- An aircraft's stabiliser has two elevators with a gap between them. This fixed piece fills the gap and carries their inner hinge pins.
- Datum: the stabiliser's leading edge and centreline; chord 240 mm.
- The hinge axis is at x 174, halfway between the skins. Each elevator ends at y ±11, and its 4 mm steel pin reaches in to y ±2. Round the pin, an 8 mm boss on the elevator's end reaches in to y ±10.3 and takes the end thrust.
- A rear spar's aft face is at x 163. The skins end at x 169, where the stabiliser is about 18 mm thick; from there it tapers to the trailing edge.
- Elevators swing by ±25° and must not rub.
- Load: about 70 N from each pin.
- Rain, sun and dust; no lubrication.
- One for each aircraft, 80 a year.

Bearing, filler and trailing edge can be one solid block. I print it in PA12, which runs dry against steel pins and needs no mould at 80 a year.

It is 20 mm wide, which leaves 1 mm to each elevator's end and 0.3 mm to its boss. If an elevator slides inward, only the boss touches the block's flat side, and the rest stays 0.7 mm clear. The outside continues the stabiliser's section from 0.3 mm behind the skins to the trailing edge, so the air sees no step.

A thinner tongue reaches forward between the skins to the spar. It is bonded there, so the pins' load goes into the spar.

One 4.2 mm hole runs straight across at x 174. Both pins share it, so the two elevators are in line without adjustment. Each pin bears over 8 mm: 70 N/(4 x 8 mm) = 2.2 MPa, which is low for dry nylon on slow, part-turn motion. The pins' ends stay 4 mm apart.

The model, in FreeCAD:

```python
"""Centre block. The fixed piece between the two elevators, which bears their inner pins."""

import math
import FreeCAD as App
import Part
from FreeCAD import Vector

UPPER, LOWER = 1, -1
SEAM = 0.3  # glue line between two formed halves
GLUE = 0.2  # glue line under a skin
PLAY = 0.2  # added to a plywood slot or a printed seat
TAIL_CHORD = 240
TAIL_FOIL = {UPPER: (0.160, 0.138, 0.137), LOWER: (0.160, 0.138, 0.137)}  # symmetric, 12%
TAIL_WALL = 0.6
CENTRE_BLOCK_W = 20
FLAP_CHORD = 66
SHROUD, COVE = 5, 11  # ahead of the hinge: the skins' edge, the rear spar's aft face
TAIL_HINGE_X = TAIL_CHORD - FLAP_CHORD
HINGE_PIN = (4, 20)


def between(a, b):
    """The face between two curves that run the same way."""
    return Part.Face(Part.Wire([
        a.toShape(),
        Part.makeLine(a.EndPoint, b.EndPoint),
        b.toShape(),
        Part.makeLine(b.StartPoint, a.StartPoint),
    ]))


def tail_at(y):
    return TAIL_WALL, TAIL_CHORD - TAIL_WALL, TAIL_CHORD, TAIL_FOIL


def foil_point(station, s, side, offset=0.0):
    """x and z at the fraction s of the chord, offset outward from the mould."""
    lead, chord, depth, foil = station
    nose, middle, tail = foil[side]

    def point(u):
        s = u * u
        return chord * s, depth * u * (1 - s) * (nose * (1 - s) ** 2 + 2 * middle * s * (1 - s) + tail * s * s)

    u = math.sqrt(s)
    (x, z), (x0, z0), (x1, z1) = point(u), point(u - 0.001), point(u + 0.001)
    run = math.hypot(x1 - x0, z1 - z0)
    nx, nz = (z0 - z1) / run, (x1 - x0) / run
    rise = nz + (nx * s) ** 2 / nz if s else 0  # the offset turns upright toward the trailing edge, which is cut square
    return lead + x + offset * nx * (1 - s * s), side * (SEAM / 2 + z + offset * rise)


def foil_z(station, x, side, offset=0.0):
    return foil_point(station, (x - station[0]) / station[1], side, offset)[1]


def foil_curve(station, y, side, offset, end=1.0, start=0.0):
    u0, u1 = math.sqrt(start), math.sqrt(end)
    points = []
    for k in range(17):
        s = (u0 + (u1 - u0) * k / 16) ** 2
        x, z = foil_point(station, s, side, offset)
        points.append(Vector(x, y, z))
    curve = Part.BSplineCurve()
    curve.interpolate(Points=points, Parameters=[float(k) for k in range(len(points))])
    return curve


def foil_face(station, y, offset, end=1.0, start=0.0):
    """The section of a wing or tail panel at y."""
    return between(*(foil_curve(station, y, side, offset, end, start) for side in (UPPER, LOWER)))


def tail_fraction(x):
    lead, chord, _, _ = tail_at(0)
    return (x - lead) / chord


half = CENTRE_BLOCK_W / 2
section = foil_face(tail_at(0), -half, TAIL_WALL, 1.0, tail_fraction(TAIL_HINGE_X - SHROUD + SEAM))
block = section.extrude(Vector(0, CENTRE_BLOCK_W, 0))

height = 2 * foil_z(tail_at(0), TAIL_HINGE_X - SHROUD, UPPER, -GLUE)
tongue = Part.makeBox(COVE, CENTRE_BLOCK_W, height, Vector(TAIL_HINGE_X - COVE + GLUE / 2, -half, -height / 2))
block = block.fuse(tongue).removeSplitter()

pin = Part.makeCylinder((HINGE_PIN[0] + PLAY) / 2, CENTRE_BLOCK_W, Vector(TAIL_HINGE_X, -half, 0), Vector(0, 1, 0))
result = block.cut(pin)
Part.show(result)
```
